The control box of a bench soldering machine needs its back, sides and front frame. Sizes are from the middle of the box's underside; heights go up.

- The finished box is 350 wide, 130 deep and 308 high. That includes a 2 mm floor, a 2 mm lid and a 1.5 mm front door.
- The door has M4 clearance holes at 166 each side, at heights 58 and 250.
- On the back hang a 300 mm equipment rail (M4 at 142 each side, height 110), an earth point (M4, 105 right, height 40) and a circuit board on M3 standoffs (25 and 145 left, heights 205 and 265).
- Rail and board go in from the front, fully wired, under 1.5 kg in all.
- Indoor workshop use; 200 a year.

Everything enters from the front, so I make one sheet wrap round the back and sides and end in two front lips. DC01 at 2 mm, laser cut, bent four times at an inside radius of 2 and then drilled out at the four door holes, needs no tooling of its own.

The shell is 304 high, which leaves 2 mm each for floor and lid. Its lips start 1.5 behind the box's front, so the door finishes flush. They are 20 wide and leave an opening of 310, so the 300 rail passes with 5 to spare at each end.

The lips have 5.4 holes for M4 clinch nuts. A nut body of 7.9 at 166 from the middle stays 1 clear of the bend's inside radius. The hole's edge is only 2.3 from where the bend begins, though, and bending would draw a finished hole oval, so that the nut grips badly. The laser therefore cuts these four at 3, and they are drilled to 5.4 after bending, before the nuts are pressed in. The back has 4 mm holes for clinch studs and 4.2 holes for standoffs, so nobody has to hold a nut behind the box.

The part in CadQuery (millimetres):

```python
"""Box shell. The origin is the middle of the finished box's lower front edge; x goes right as seen from the front, y to the back and z up."""

import cadquery as cq

CLINCH = {4: (5.4, 7.9), 5: (6.4, 8.7)}  # self-clinching nuts: hole, body
CLINCH_STUD_D = 4

WALL, BEND_R, COVER_T = 2, 2, 1.5
BOX_W = 350
BOX_D = 130
BOX_H = 308
BOX_LIP = 20
DOOR_SCREWS = [(x, z) for x in (-166, 166) for z in (58, 250)]
BOX_EARTH = (105, 40)
DIN_Z = 110
DIN_STUDS = (-142, 142)
BOARD_AT = (-85, 235)
BOARD_HOLES = [(x, z) for x in (-60, 60) for z in (-30, 30)]

depth = BOX_D - COVER_T
height = BOX_H - 2 * WALL
section = cq.Workplane("XY", origin=(0, COVER_T + depth / 2, WALL))

inside = (
    section.rect(BOX_W - 2 * WALL, depth - 2 * WALL)
    .extrude(height)
    .edges("|Z")
    .fillet(BEND_R)
)
# the front is open between the lips
opening = cq.Workplane("XY").box(
    BOX_W - 2 * BOX_LIP, 2 * WALL, height, centered=(True, False, False)
).translate((0, COVER_T - WALL / 2, WALL))

shell = (
    section.rect(BOX_W, depth)
    .extrude(height)
    .edges("|Z")
    .fillet(BEND_R + WALL)
    .cut(inside)
    .cut(opening)
)

front = cq.Workplane("XZ", origin=(0, COVER_T, 0))
back = cq.Workplane("XZ", origin=(0, BOX_D, 0))

shell = (
    shell.copyWorkplane(front)
    .pushPoints(DOOR_SCREWS)
    .circle(CLINCH[4][0] / 2)
    .cutBlind(-WALL)
)
shell = (
    shell.copyWorkplane(back)
    .pushPoints([(x, DIN_Z) for x in DIN_STUDS] + [BOX_EARTH])
    .circle(CLINCH_STUD_D / 2)
    .cutBlind(WALL)
)
shell = (
    shell.copyWorkplane(back)
    .center(*BOARD_AT)
    .pushPoints(BOARD_HOLES)
    .circle(4.2 / 2)  # for M3 clinch standoffs
    .cutBlind(WALL)
)

result = shell
```
